Two fitters lift an outdoor meter cabinet of up to 60 kg and need something on the wall to hook it over before they drive its lower screws; 3,000 a year. The cabinet hangs by a straight flange, 1.5 mm thick and 728 mm long, that lies flat on the wall, and heights here count from that flange's lower edge. The cabinet's back stands 6 mm off the wall, or 7.5 mm in three recesses, 24 mm wide and 38 mm high, centred 34 mm below the edge in the middle and 203 mm to either side; pads on the back begin 16.5 mm above the edge, and the wall screws are 1/4 in lags with heads 4.8 mm high.

Only 6 mm lies between cabinet and wall, so the rail is a single 1.5 mm galvanised sheet with a shallow offset, laser-cut, bent and powder coated.

Its lip stands 4 mm off the wall, an easy mouth for a 1.5 mm flange, and its front is at 5.5 mm, just inside the gap. It ends 15 mm above the flange's edge, 1.5 mm below the pads.

Between the wall plate and the lip runs a ramp at 30° to the wall. The flange's edge rests on it, and the cabinet's own weight draws it against the wall.

Three 7 mm holes lie 26 mm below the edge, in line with the recesses; elsewhere a head on the sheet would stand 6.3 mm out and touch the back. Each screw carries 60 x 9.81 / 3 = 196 N downward, or 294 N on studs 406 mm apart, where only the outer two find wood. The ramp also pushes the rail off the wall, without friction with 589 / tan 30° = 1,020 N. That acts 40 mm above the sheet's lower edge and the screws only 14 mm above it, so they are pulled with 1,020 x 40 / 14 = 2,910 N: 970 N on each of three, 1,460 N on each of two. Softwood holds a 1/4 in lag with about 30 N per mm of thread, so 50 mm of thread must sit in the stud. The rail is 610 mm long, so it supports most of the flange.

The part in build123d (millimetres):

```python
"""Hanging rail. The wall is y = 0; the lower edge of the cabinet's flange rests on the ramp at z = 0."""

from itertools import pairwise
from math import radians, tan
from build123d import *

SHEET = 1.5  # 16 gauge; inside bend radii are one thickness
BEND = 2 * SHEET  # outside radius
RAIL_L, RAIL_H, RAIL_LIP, RAIL_SET, RAIL_ANGLE, RAIL_HOLE_PITCH, RAIL_HOLE_Z = 610, 40, 18, 4, 30, 203, -26
RAIL_HOLE, RAIL_HOLES = 7, [(k * RAIL_HOLE_PITCH, RAIL_HOLE_Z) for k in (-1, 0, 1)]  # for 1/4 in washer-head lag screws, whose heads are 4.8 high
CUT = Mode.SUBTRACT


def bent(*points, t=SHEET, r=None):
    """Section of bent sheet: one face follows the points, the metal lies to their left."""
    r = r or t
    near = [Vector(p) for p in points]
    ways = [(b - a).normalized() for a, b in pairwise(near)]
    lefts = [Vector(-w.Y, w.X) for w in ways]
    far = [p + (a + b) * (t / (1 + a.dot(b))) for p, a, b in zip(near, [lefts[0], *lefts], [*lefts, lefts[-1]])]
    with BuildSketch() as section:
        Polygon(*near, *reversed(far), align=None)
        for k, (a, b) in enumerate(pairwise(ways), 1):
            outer, inner = (near[k], far[k]) if a.cross(b).Z > 0 else (far[k], near[k])
            fillet(section.vertices().sort_by_distance(outer)[0], r + t)
            fillet(section.vertices().sort_by_distance(inner)[0], r)
    return section.sketch


def discs(spots, d):
    with BuildSketch() as shape:
        with Locations(*spots):
            Circle(d / 2)
    return shape.sketch


def along_x(sketch, x0, x1, mode=Mode.ADD):
    """Extrudes a sketch drawn in (y, z)."""
    extrude(Plane.YZ.offset(x0) * sketch, amount=x1 - x0, dir=(1, 0, 0), mode=mode)


def along_y(sketch, y0, y1, mode=Mode.ADD):
    """Extrudes a sketch drawn in (x, z)."""
    extrude(Plane.XZ.offset(-y0) * sketch, amount=y1 - y0, dir=(0, 1, 0), mode=mode)


slope = tan(radians(RAIL_ANGLE))
with BuildPart() as rail:
    along_x(bent((0, -RAIL_H), (0, -SHEET / slope), (-RAIL_SET, (RAIL_SET - SHEET) / slope), (-RAIL_SET, RAIL_LIP - BEND)), -RAIL_L / 2, RAIL_L / 2)
    along_y(discs(RAIL_HOLES, RAIL_HOLE), -SHEET, 0, CUT)

result = rail.part
```
